Optical modules are stored and shipped with open fibre sockets, and dust on the lens ruins the link. This part closes both sockets until a cable is fitted.
- Sockets: 4.75 square at the mouth, narrowing to 4.66 at a depth of 12.8; corners 0.3; axes 6.25 apart.
- Inside each, on the axis, a plastic tube 2.95 in diameter faces forward at a depth of 10.0. Its bore is 1.255 and must be kept clean, without anything entering it.
- The module's face is 12.3 wide. It is upright up to 2.5 above the sockets' axes, then slopes back.
- Above each socket, and open into it, is a slot for the cable's latch, at least 2.6 wide. It is open at the front, and on top to a depth of 7.1. From there it has a roof, which slopes down from 4.3 above the sockets' axes to 3.55 at a depth of 9.0.
- Pulled out with two fingers, pushed back in many times, and must not fall out in handling.
- 200,000 a year.

Friction alone can hold it if the material gives, so it is one moulding in black TPE, with no catch to break.

Two prongs, 6.4 long, enter the sockets. At the root they are 5.0 wide, 0.25 more than the mouth, and with 1 degree of draft they still press lightly at the tip. In height they are 4.7, so they are squeezed one way only and go in easily. Their ends are chamfered.

From each prong a round stopper, 2.4 in diameter at its root, goes on to a depth of 10.4. That is 0.4 more than the tube's mouth, so it is pressed flat against the tube and covers the bore without entering it. The latch slots stay open above the prongs, so the part as drawn does not close the sockets: dust can still settle in them around the tubes, and only the stoppers keep it out of the bores. Each prong must gain a key on top, rooted on the grip, that goes on past the prong's end to a depth of 8.5, under the slot's roof. At its end the key must be 2.7 wide, 0.1 more than the slot's narrow part, and reach 3.8 above the axis, where the roof is at 3.75.

The grip is 12.4 wide and steps forward towards the top, where three round ribs give the fingers a hold. It moulds in the cavity, and the prongs in the core.

The model, in CadQuery:

```python
"""Dust plug. Ribbed grip, two prongs that squeeze into the ports, and a stopper on the mouth of each tube.

Y runs from the module's face into the ports; Z is up, from 4.4 below their axes.
"""

import cadquery as cq

EDGE_R = 0.3
CORE_DRAFT = 1
PORT_PITCH = 6.25
AXIS_Z = 4.4
PORT_MOUTH = 4.75
PORT_R = 0.3
SNOUT_Y = 10
GRIP_W, GRIP_L, GRIP_T, GRIP_Z, GRIP_KNEE, GRIP_LOW = 12.4, 2.85, 1.1, 8.45, 5, 1.7
RIB_D, RIB_L, RIB_Z, RIB_PITCH = 0.6, 10.4, 6.6, 0.95
PLUG_L = 6.4
PLUG_H = 4.7
PLUG_SQUEEZE = 0.25
STOPPER_D = 2.4
STOPPER_SQUEEZE = 0.4
FRONT = cq.Plane(origin=(0, 0, 0), xDir=(-1, 0, 0), normal=(0, 1, 0))  # the face of the ports, looking back
PORTS = [(side * PORT_PITCH / 2, AXIS_Z) for side in (-1, 1)]

grip = (
    cq.Workplane("YZ")
    .polyline([
        (0, GRIP_LOW),
        (0, AXIS_Z + PORT_MOUTH / 2),
        (GRIP_T - GRIP_L, AXIS_Z + PORT_MOUTH / 2),
        (GRIP_T - GRIP_L, GRIP_Z),
        (-GRIP_L, GRIP_Z),
        (-GRIP_L, GRIP_KNEE),
        (-GRIP_T, GRIP_LOW),
    ])
    .close()
    .extrude(GRIP_W / 2, both=True)
    .edges("|X")
    .edges("not >Y")
    .fillet(EDGE_R)
)

ribs = (
    cq.Workplane("YZ")
    .center(-GRIP_L, RIB_Z)
    .rarray(1, RIB_PITCH, 1, 3)
    .circle(RIB_D / 2)
    .extrude(RIB_L / 2, both=True)
)

prong_profile = (
    cq.Sketch()
    .push(PORTS)
    .rect(PORT_MOUTH + PLUG_SQUEEZE, PLUG_H)
    .reset()
    .vertices()
    .fillet(2 * PORT_R)
)
prongs = cq.Workplane(FRONT).placeSketch(prong_profile).extrude(PLUG_L, taper=CORE_DRAFT)

stoppers = (
    cq.Workplane(FRONT)
    .workplane(offset=PLUG_L)
    .pushPoints(PORTS)
    .circle(STOPPER_D / 2)
    .extrude(SNOUT_Y + STOPPER_SQUEEZE - PLUG_L, taper=2 * CORE_DRAFT)
)

plug = grip.union(ribs).union(prongs).faces(">Y").edges().chamfer(EDGE_R).union(stoppers)

result = plug
```
